A folding propeller has two blades that swing on upright bushes. The hub holds the bushes' lower ends; this part holds the upper ends, so that the blades' pull does not tip them. Heights are over the hub's top face.

- Bushes: 11.97 mm outside, 33 mm either side of the rotor's axis, tops at 14.5 mm.
- Hub pillar: 12 x 20 mm, on the axis, top at 12.5 mm.
- Above each blade lies a plastic washer with its top at 12 mm. On it sits a wave spring, 28 mm across, that works at a height of 0.9 mm.
- M5 screws pass down through the bushes into the hub.
- Blades swing 120 degrees each way below 12.5 mm.
- Peak load at each bush: 2.1 kN outward, at 4,500 rpm.
- Low weight matters, as it spins. 720 a year.

The two bushes pull in opposite directions, so the bridge is mainly a tie between them. I mill it from 7075.

The plate is 4 mm thick with its underside on the pillar at 12.5 mm. Two 32 mm discs cover the pivots, and a waist 22 mm wide saves weight between them. A rib 13 mm wide and 2.5 mm high runs from screw to screw, stiffens the plate and gives the M5 heads their seat.

Each bush enters a 12 mm socket 2 mm deep. Around it a recess of 28.4 mm, 0.4 mm deep, centres the wave spring and gives it its 0.9 mm. The recess and the bush's chamfer leave about 1.3 mm of bearing height, so the pressure is 2,100 / (12 x 1.3) = 135 MPa. This small contact decides the alloy: 7075 yields near 500.

The tie itself is lightly loaded. Its weakest section, across a pivot, has about 105 mm2, or 20 MPa in plain tension.

The part in build123d (millimetres):

```python
"""Prop bridge. The hub's top face, from which the brief's heights count, lies at z = 96."""

from build123d import *

CLEAR = {2.5: 2.9, 3: 3.4, 4: 4.5, 5: 5.5, 6: 6.6}
CAP_TOP = 85
PIVOT_R = 33
EYE_T = 10
HUB_W = 32
HUB_T = 11
BRIDGE_T, BRIDGE_WAIST, BRIDGE_RIB = 4, 22, (13, 2.5)
BUSH_D = 12
BUSH_SEAT = 2
WASHER = (12.4, 32, 1)
WAVE_ROOM = 0.9
WAVE_SEAT = (28.4, 0.4)


def seat(point, out):
    """A place on a face, with z pointing out of it."""
    return Location(Plane(point, z_dir=out))


HANG = (Align.CENTER, Align.CENTER, Align.MAX)


def bore(d, depth):
    """A hole down from each place of the piece that is being built."""
    Cylinder(d / 2, depth, align=HANG, mode=Mode.SUBTRACT)


HUB_TOP = CAP_TOP + HUB_T
BRIDGE_Z = HUB_TOP + EYE_T + 2 * WASHER[2] + WAVE_ROOM - WAVE_SEAT[1]
BRIDGE_TOP = BRIDGE_Z + BRIDGE_T + BRIDGE_RIB[1]
PIVOTS = [(PIVOT_R, 0), (-PIVOT_R, 0)]

with BuildPart() as bridge:
    with BuildSketch(Plane.XY.offset(BRIDGE_Z)) as sketch:
        with Locations(*PIVOTS):
            Circle(HUB_W / 2)
        Rectangle(2 * PIVOT_R, BRIDGE_WAIST)
        fillet(sketch.vertices().filter_by(lambda v: abs(v.Y) > 1), 10)
    extrude(amount=BRIDGE_T)
    with BuildSketch(Plane.XY.offset(BRIDGE_Z + BRIDGE_T)):
        SlotCenterToCenter(2 * PIVOT_R, BRIDGE_RIB[0])
    extrude(amount=BRIDGE_RIB[1])
    with Locations(*[seat((x, y, BRIDGE_Z), (0, 0, -1)) for x, y in PIVOTS]):
        bore(*WAVE_SEAT)
        bore(BUSH_D, BUSH_SEAT)
        bore(CLEAR[5], BRIDGE_TOP - BRIDGE_Z)

result = bridge.part
```
